Please design the closing ball for a DN80 valve that foam pigs run through; its clear bore is 76 mm. All sizes are from the ball's centre. It floats between two PTFE seats shaped to a 118 mm sphere, which touch it between 77 and 95.2 mm across, round the pipe's axis. The body's cavity is 120 mm across.

A stem comes down from above and turns it a quarter turn. The stem's tang is 11.9 mm thick and 33.7 mm wide, ends 49.5 mm above the centre, and lies along the pipe when the valve is closed. A sprung earthing pin stands out of its foot, 8 mm off the stem's axis. The tang can bring 129 Nm. Closed, 69 bar pushes the ball downstream with 34 kN, and it must be free to follow. Open, it must not trap liquid in the cavity. Service is water, oil and steam at 175 °C. Quantity: 5,000 a year.

The ball seals by being round and smooth, so it is forged in 316, turned, slotted, ground and polished. A forging avoids the pores of a casting, which could open under the grinding wheel and wear the seats.

The sphere is 118 mm, to match the seats, with a 76 mm port straight through. The port's edges are eased by 0.4 x 0.7 mm, because they sweep across the soft seats at every turn.

The slot for the tang is 12 mm wide and open at both ends. When closed it lies along the pipe, so the ball can slide on the tang into the downstream seat. Its floor is 49 mm from the centre. That keeps it 1.4 mm outside the seats' contact at 47.6 mm radius, and leaves 11 mm of metal over the port.

A 5 mm hole from the slot's floor to the port relieves the cavity when the valve is open.

CAD program (build123d, mm):

```python
"""Ball."""

from build123d import *

UP = (Align.CENTER, Align.CENTER, Align.MIN)
PORT, BALL_D, BALL_L, BALL_VENT = 76, 118, 89, 5
TANG_T = 12
SLOT_Z = 49
BALL_MOUTH = [(PORT / 2 + 0.4, BALL_L / 2), (PORT / 2, BALL_L / 2 - 0.7)]

with BuildPart() as p:
    with BuildSketch():
        Circle(BALL_D / 2)
        side = [(BALL_D, BALL_L / 2)] + BALL_MOUTH
        Polygon(*side, *[(r, -y) for r, y in reversed(side)], align=None, mode=Mode.INTERSECT)
    revolve(axis=Axis.Y)
    with Locations((0, 0, SLOT_Z)):
        Box(BALL_D, TANG_T, 20, align=UP, mode=Mode.SUBTRACT)
    Cylinder(BALL_VENT / 2, SLOT_Z, align=UP, mode=Mode.SUBTRACT)

result = p.part
```
